The motor of a small toy drives its wheels through this pinion. Distances are in mm from the motor's front face.

- Motor shaft: 2.0 in diameter, plain and round, ending at 10. A bearing boss reaches to 1.7.
- Mating gear: 64 teeth, module 0.5, 20 degrees, profile shift -0.4, addendum 1.3 modules, outside diameter 32.9, teeth thinned by 0.1 for backlash. Its face lies from 8.45 to 10.45 and shifts by 0.5 each way.
- Centre distance: 19.2, falling to 19.0 at times.
- Reduction: 5.33.
- It is pressed on at a bench, must find its own depth, and must not slip or split.
- Torque: 6 N mm at worst. Speed: 5,500 rpm, without grease.
- Free room to 18 from the motor.
- 20,000 a year.

A reduction of 5.33 from 64 teeth leaves 12. So few teeth are thin at their roots, and a positive profile shift thickens them. The gear's -0.4 is matched with +0.4. This gives 7.4 mm outside and 4.85 mm at the root.

The gear can reach 10.95 mm, past the end of the shaft. The pinion is therefore 6 mm long with a closed end of 1.5 mm, which stops on the shaft and sets the depth. It covers 5.5 to 11.5 mm.

A plain shaft gives no keying, and a tight round bore would stretch the hub and the teeth with it. The bore is 2.04 mm, with four ribs that stand in to 1.8 mm. The shaft crushes the ribs and leaves the 1.4 mm wall almost unstretched.

It is moulded in PA6, tough enough for crushed ribs, with the gate in the middle of the closed end.

The part in CadQuery (millimetres):

```python
"""Pinion. z = 0 is the outer face of its closed end, 11.5 from the motor's front face; z points to the motor."""

import math
import cadquery as cq

BORE_LEAD_IN = 0.3
MODULE = 0.5
PRESSURE_ANGLE = 20
BACKLASH = 0.1  # off the mating gear's teeth, none off the pinion's
SHIFT = 0.4  # added to the pinion and taken from the drive gear
TIP_CLEARANCE = 0.25  # modules, at the centre distance of 19.0
ROOT_R = 0.3 * MODULE
DRIVE_ADDENDUM = 1.3  # modules: long teeth keep the contact ratio at 1.36
PINION_TEETH = 12
PINION_L = 6
PINION_END = 1.5  # its closed end, which stops on the motor's shaft
PINION_BORE = 2.04
RIBS = 4  # in that bore: the motor's plain shaft crushes them, and doesn't stretch the hub
RIB_W = 0.35
RIB_CREST_D = 1.8


def polar(radius, degrees):
    return radius * math.cos(math.radians(degrees)), radius * math.sin(math.radians(degrees))


def gear(teeth, length, shift=0, addendum=1, mate_addendum=1, backlash=BACKLASH):
    """Involute teeth; the first one points along +x."""
    alpha, pitch_r = math.radians(PRESSURE_ANGLE), MODULE * teeth / 2
    base_r, tip_r, root_r = pitch_r * math.cos(alpha), pitch_r + MODULE * (addendum + shift), pitch_r - MODULE * (mate_addendum + TIP_CLEARANCE - shift)
    thickness = MODULE * (math.pi / 2 + 2 * shift * math.tan(alpha)) - backlash

    def half_angle(radius):
        angle = math.acos(min(base_r / radius, 1))
        return math.degrees(thickness / (2 * pitch_r) + math.tan(alpha) - alpha - math.tan(angle) + angle)

    foot_r, step = max(base_r, root_r), 360 / teeth
    middle_r = foot_r + 0.4 * (tip_r - foot_r)
    foot = half_angle(foot_r)
    outline = cq.Workplane("XY").moveTo(*polar(root_r, -foot))
    for middle in (k * step for k in range(teeth)):
        if foot_r > root_r:
            outline = outline.lineTo(*polar(foot_r, middle - foot))
        outline = (
            outline
            .threePointArc(*[polar(r, middle - half_angle(r)) for r in (middle_r, tip_r)])
            .threePointArc(polar(tip_r, middle), polar(tip_r, middle + half_angle(tip_r)))
            .threePointArc(*[polar(r, middle + half_angle(r)) for r in (middle_r, foot_r)])
        )
        if foot_r > root_r:
            outline = outline.lineTo(*polar(root_r, middle + foot))
        outline = outline.threePointArc(polar(root_r, middle + step / 2), polar(root_r, middle + step - foot))
    return (
        outline.close()
        .extrude(length)
        .edges("|Z")
        .filter(lambda e: math.isclose(math.hypot(e.Center().x, e.Center().y), root_r, abs_tol=1e-4))
        .fillet(ROOT_R)
    )


ribs = (
    cq.Workplane("XY", origin=(0, 0, PINION_END))
    .polarArray(PINION_BORE / 2, 0, 360, RIBS)
    .rect(PINION_BORE / 2, RIB_W)
    .extrude(PINION_L)
)
bore = cq.Workplane("XY", origin=(0, 0, PINION_END)).circle(PINION_BORE / 2).extrude(PINION_L).cut(ribs)

result = (
    gear(PINION_TEETH, PINION_L, SHIFT, mate_addendum=DRIVE_ADDENDUM, backlash=0)
    .cut(bore)
    .faces(">Z")
    .workplane(origin=(0, 0, PINION_L))
    .cskHole(RIB_CREST_D, RIB_CREST_D + 2 * BORE_LEAD_IN, 90, PINION_L - PINION_END)
)
```
